This wheel body joins a small robot's drive shaft to a hollow rubber tyre 26 mm wide, whose beads, 50.1 mm in bore when relaxed and 2 mm wide, have their outer faces 11.4 mm from the wheel's middle plane, with room for lips up to 54.2 mm across outside them. The shaft is 5.4 mm with flats 3.7 mm apart, tapers by 0.6° a side, and runs from a shoulder at −17 mm to −8.3 mm (inboard is negative); the wheel is pushed on by hand and must stay on. A chassis plate reaches into the wheel to −11.5 mm and 22.7 mm radius. It carries 5 N, as much again sideways at the tread, and 0.15 N m at most, indoors, and 12,000 are made a year.

The plate inside the wheel rules out a web near the inner side. So the spokes sit at the outer face, and a long hub, 10 mm across at its tip, reaches back to the shoulder. At the inner mouth the bore is 24.5 mm in radius and clears the plate by 1.8 mm.

ABS, moulded: five tapered spokes, each with a 1.2 mm rib behind it, 7 mm deep, for stiffness without thick sections.

The bead seats are 51.4 mm across, so the tyre is stretched 2.6 %. Lips 1.3 mm high keep it from walking off. Two slides in the mould form this groove, and the gate hides under the tyre.

The bore's flats carry the torque with 0.1 mm play. Four small crush ribs over the shaft's last 4 mm hold the wheel on, with no screw; their grip against the sideways pull is to be tested.

CAD program (CadQuery, mm):

```python
"""Rim."""

import math
import cadquery as cq

DRAFT = 0.6  # degrees, on the spokes' ribs and in the bore
LEAD_IN, ROOT_R = 0.3, 0.4
WHEEL_W = 26
TRACK = 131
BOX_X = 33.5  # from the chassis' middle to the gearbox's inner face, from which SHOULDER_Z counts
RIB = 1.2
END_PLAY = 0.1
SHOULDER_Z = 15
SHAFT_D, SHAFT_AF, SHAFT_L = 5.4, 3.7, 8.7  # the two-flat shaft of hobby wheels
LIP_R, LIP_T, LIP_BORE_R, BEAD_R, BEAD_Z, WELL_R = 27, 1.6, 24.5, 25.7, 9, 23.9
BARREL_R, LEDGE_Z, WELL_Z, BARREL_DRAFT = 22.2, 10.4, 7.8, 0.3
SPOKES, SPOKE_BACK, SPOKE_FACE, SPOKE_TIP_W, VALLEY_R, VALLEY_FILLET = 5, 8.4, 12, 5.2, 9.4, 5
SPOKE_EDGE, SPOKE_DRAFT, SPOKE_FALL, TIP_RAMP, LIP_EDGE = 0.8, 3, 0.05, 3, 0.7
DISH_R, DISH_FLOOR_R, DISH_Z, DISH_WALL, CAP_R, CAP_Z = 9, 7.1, 8.2, 0.5, 4.5, 11.2
HUB_TIP_D, HUB_ROOT_D, HUB_ROOT_Z, SPOKE_RIB_H = 10, 12.6, 6.2, 7
HUB_PLAY, GRIP, GRIP_R, GRIP_L = 0.1, 0.2, 0.25, 4  # four crush ribs in the hub's bore are that much tight on the shaft's end
HUB_END = BOX_X + SHOULDER_Z - TRACK / 2
SLOPE = math.tan(math.radians(DRAFT))


def mirrored(*points):
    """The points and their images in both centre lines."""
    return sorted({(sx * x, sy * y) for x, y in points for sx in (1, -1) for sy in (1, -1)})


def polar(radius, angle):
    return radius * math.cos(angle), radius * math.sin(angle)


def turned(*points):
    """A solid of revolution about Z from the (radius, height) points of its section."""
    return cq.Workplane("XZ").polyline(points).close().revolve(360, (0, 0, 0), (0, 1, 0))


def two_flats(diameter, across, z=0.0):
    """A circle with two flats that face X: the section of the hub's bore, as of the shaft in it."""
    r, x = diameter / 2, across / 2
    y = math.sqrt(r**2 - x**2)
    return (
        cq.Workplane("XY", origin=(0, 0, z))
        .moveTo(x, -y)
        .lineTo(x, y)
        .threePointArc((0, r), (-x, y))
        .lineTo(-x, -y)
        .threePointArc((0, -r), (x, -y))
        .close()
    )


def drafted(diameter, length):
    """A boss from the origin along Z, which narrows to that diameter at its far end."""
    direction = cq.Vector(0, 0, math.copysign(1, length))
    return cq.Solid.makeCone(diameter / 2 + abs(length) * SLOPE, diameter / 2, abs(length), cq.Vector(0, 0, 0), direction)


edge, bead = WHEEL_W / 2, WHEEL_W / 2 - LIP_T
reach = (BARREL_R + WELL_R) / 2

# Five tapered spokes under a slightly conical face
tip_r, tip_angle = math.hypot(reach, SPOKE_TIP_W / 2), math.atan2(SPOKE_TIP_W / 2, reach)
corners = [
    polar(radius, angle + k * 2 * math.pi / SPOKES)
    for k in range(SPOKES)
    for radius, angle in ((tip_r, -tip_angle), (tip_r, tip_angle), (VALLEY_R, math.pi / SPOKES))
]
star = (
    cq.Sketch()
    .polygon(corners + corners[:1])
    .vertices(cq.selectors.BoxSelector((-VALLEY_R - 1, -VALLEY_R - 1, -1), (VALLEY_R + 1, VALLEY_R + 1, 1)))
    .fillet(VALLEY_FILLET)
)
rim = (
    cq.Workplane("XY", origin=(0, 0, SPOKE_BACK))
    .placeSketch(star)
    .extrude(edge - SPOKE_BACK, taper=SPOKE_DRAFT)
    .intersect(turned((0, 0), (LIP_R, 0), (LIP_R, SPOKE_FACE - (LIP_R - DISH_R) * SPOKE_FALL), (0, SPOKE_FACE + DISH_R * SPOKE_FALL)))
)
rim = (
    rim.faces(">Z")
    .edges()
    .filter(lambda e: VALLEY_R < math.hypot(e.Center().x, e.Center().y) < BARREL_R - 1 and e.Length() < BARREL_R - 3)
    .fillet(SPOKE_EDGE)
)

# Their tips run down to the barrel's ledge
rim = rim.cut(turned((BARREL_R - TIP_RAMP, edge), (BARREL_R + ROOT_R, LEDGE_Z - ROOT_R), (LIP_R, LEDGE_Z - ROOT_R), (LIP_R, edge)))

# Barrel with two lips, bead seats and a well
outside = [(WELL_R, WELL_Z), (BEAD_R, BEAD_Z), (BEAD_R, bead), (LIP_R, bead + END_PLAY), (LIP_R, edge)]
barrel = turned(
    *[(r, -z) for r, z in outside[::-1]],
    *outside,
    (LIP_BORE_R, edge),
    (LIP_BORE_R - BARREL_DRAFT, LEDGE_Z),
    (BARREL_R + BARREL_DRAFT / 3, LEDGE_Z),
    (BARREL_R, SPOKE_BACK),
    (BARREL_R + BARREL_DRAFT, -SPOKE_BACK),
    (LIP_BORE_R - BARREL_DRAFT, -LEDGE_Z),
    (LIP_BORE_R, -edge),
)
rim = rim.union(barrel.faces("<Z or >Z").edges().fillet(LIP_EDGE))

# Hub, and a rib behind each spoke
hub = turned(
    (0, HUB_END),
    (HUB_TIP_D / 2, HUB_END),
    (HUB_ROOT_D / 2, HUB_ROOT_Z),
    (DISH_FLOOR_R + DISH_WALL, HUB_ROOT_Z),
    (DISH_R, SPOKE_BACK),
    (0, SPOKE_BACK),
)
spoke_ribs = (
    cq.Workplane("XY")
    .polarArray(HUB_TIP_D / 2, 0, 360, SPOKES)
    .rect(reach - HUB_TIP_D / 2, RIB, centered=(False, True))
    .extrude(SPOKE_RIB_H, taper=DRAFT)
    .mirror("XY")
    .translate((0, 0, SPOKE_BACK))
)
rim = rim.union(hub).union(spoke_ribs)

# Dish round a raised cap
dish = turned(
    (0, edge),
    (0, CAP_Z),
    (CAP_R, CAP_Z),
    (CAP_R + ROOT_R, DISH_Z),
    (DISH_FLOOR_R, DISH_Z),
    (DISH_R, SPOKE_FACE),
    (DISH_R, edge),
)
dish = dish.edges("%CIRCLE").filter(lambda e: e.radius() < DISH_R - 1).fillet(SPOKE_EDGE)
rim = rim.cut(dish)

# The bore's flats drive the wheel and its ribs hold it on; it runs on as a core
rim = rim.cut(two_flats(SHAFT_D + HUB_PLAY, SHAFT_AF + HUB_PLAY, HUB_END).extrude(DISH_Z - HUB_END, taper=DRAFT))
rim = rim.newObject(rim.faces("<Z").val().innerWires()[0].Edges()).chamfer(LEAD_IN)
plain = SHAFT_L - GRIP_L
on_flat, on_round = ((size - GRIP) / 2 - plain * SLOPE + GRIP_R for size in (SHAFT_AF, SHAFT_D))
crush_rib = drafted(2 * GRIP_R, HUB_END + plain - DISH_Z - ROOT_R)
crush_ribs = (
    cq.Workplane("XY", origin=(0, 0, DISH_Z + ROOT_R))
    .pushPoints(mirrored((on_flat, 0), (0, on_round)))
    .eachpoint(lambda loc: crush_rib.moved(loc))
)
rim = rim.union(crush_ribs)

result = rim
```
